A rover's battery hatch needs a ventilated lid that opens without tools and also carries a camera mount of about 180 g. Measure y back from the front axle and z up from it, in mm.
- Hatch: 84 wide, y = 9 to 146. Its rim lies between z = 18 and 21.6, inside a rebate 91.6 wide from y = 4.7 to 150.3.
- The tail must hold under the rim and swing free when the front is lifted.
- A sprung latch bar lies under the front. Its two knobs, 7.5 × 6 at x = ±32.5, y = 20, come up through the lid. They move 2.6 back and up to 1.4 inward.
- Two 3 mm screws at x = ±6, y = 29 clamp latch bar, lid and camera mount together.
- People press on it by hand. Ten a year.

The plate is 91 × 145 × 3 mm and rests 3.5 mm on the rim at each side. Twenty slots, 77 × 2.5 mm at 5.5 mm pitch, let the air through, with two shorter ones in front that leave the knobs their stops.

The slots leave slats only 3 mm wide. Three ribs beneath, 6 mm wide and 4 mm deep, cut their free span to 16.5 mm at most and spread a push over many slats. A closed pad 20 mm wide takes the two clamping screws.

At the tail, two hooks reach 2.5 mm under the rim with 0.2 mm of play at the toe. The toe's top slopes down toward its stem, which lets the lid swing up.

It is printed in PETG with the outer face on the bed. That face comes out flat, and only the hooks' toes need support.

The part in FreeCAD (millimetres):

```python
"""Lid."""

import FreeCAD as App
import Part
from FreeCAD import Vector

GAP = 0.3  # play of a printed fit
PITCH, LINKS, TEETH = 15.5, 32, 12
RUN = LINKS // 2 - TEETH // 2  # links in a straight run
WHEELBASE = RUN * PITCH
M3_HOLE = 3.4
HULL_R = 24
LIP_PLAY = 0.2
HATCH_Y = 9
RIM_Z = 18
LID_X, LID_Y, LID_T, LID_PROUD = 45.5, 5, 3, 0.6
LID_TOP = HULL_R + LID_PROUD
LID_Z = LID_TOP - LID_T
SLOT_X, SLOT_Y, SLOT_W, SLOT_PITCH, SLOTS = 38.5, 27.5, 2.5, 5.5, 21
LID_PAD_X, LID_PAD_Y, FIRST_SLOT_X, FIRST_SLOT_W = 10, 41, 25, 4
RIB_X, RIB_W, RIB_H = 19, 6, 4
KNOB_X = 32.5
KNOB_Y = 20
KNOB_W = 7.5
KNOB_L = 6
LID_HOLE_X, LID_HOLE_D = 39, 1.6
LATCH_TRAVEL = 2.6
LATCH_SWING = 1.4
HOOK_X = 35
HOOK_W = 12
HOOK_T = 5
HOOK_BITE = 2.5
HOOK_Z = 14.6
PLATE_SCREW_X, PLATE_SCREW_Y = 6, 29


def both(size):
    return -size, size


def around(middle, size):
    return middle - size / 2, middle + size / 2


def block(xs, ys, zs=(LID_Z, LID_TOP)):
    size = [b - a for a, b in (xs, ys, zs)]
    return Part.makeBox(*size, Vector(xs[0], ys[0], zs[0]))


rim = WHEELBASE - HATCH_Y
stem, toe = rim - GAP, rim + HOOK_BITE

plate = block(both(LID_X), (LID_Y, WHEELBASE - LID_Y))
slots = [block(both(SLOT_X), around(SLOT_Y + k * SLOT_PITCH, SLOT_W)) for k in range(1, SLOTS)]
for y, width in ((KNOB_Y + 1, FIRST_SLOT_W), (SLOT_Y, SLOT_W)):  # two short slots leave the knobs their stops
    slots.append(block(both(FIRST_SLOT_X), around(y, width)))
pad = block(both(LID_PAD_X), (LID_Y, LID_PAD_Y))
plate = plate.cut(slots).fuse(pad).removeSplitter()

openings = []
for x in both(KNOB_X - LATCH_SWING / 2):
    openings.append(block(around(x, KNOB_W + LATCH_SWING + 2 * GAP),
                          around(KNOB_Y + (LATCH_TRAVEL - GAP) / 2, KNOB_L + LATCH_TRAVEL + GAP)))
for x in both(LID_HOLE_X):
    openings.append(Part.makeCylinder(LID_HOLE_D / 2, LID_T, Vector(x, KNOB_Y + 1, LID_Z)))
for x in both(PLATE_SCREW_X):
    openings.append(Part.makeCylinder(M3_HOLE / 2, LID_T, Vector(x, PLATE_SCREW_Y, LID_Z)))
plate = plate.cut(openings)

added = []
for x in (-RIB_X, 0, RIB_X):  # ribs spread a push over many slats
    added.append(block(around(x, RIB_W), (KNOB_Y + FIRST_SLOT_W if x else LID_PAD_Y, stem - 1), (LID_Z - RIB_H, LID_Z)))
for x in both(HOOK_X):  # the toe's slope lets the lid swing up
    outline = [(stem - HOOK_T, LID_Z), (stem - HOOK_T, HOOK_Z), (toe - 1, HOOK_Z), (toe, HOOK_Z + 1), (toe, RIM_Z - LIP_PLAY),
               (stem, RIM_Z - LIP_PLAY - GAP), (stem, LID_Z)]
    points = [Vector(x - HOOK_W / 2, y, z) for y, z in outline]
    hook = Part.Face(Part.makePolygon(points + points[:1]))
    added.append(hook.extrude(Vector(HOOK_W, 0, 0)))

result = plate.multiFuse(added).removeSplitter()
Part.show(result)
```
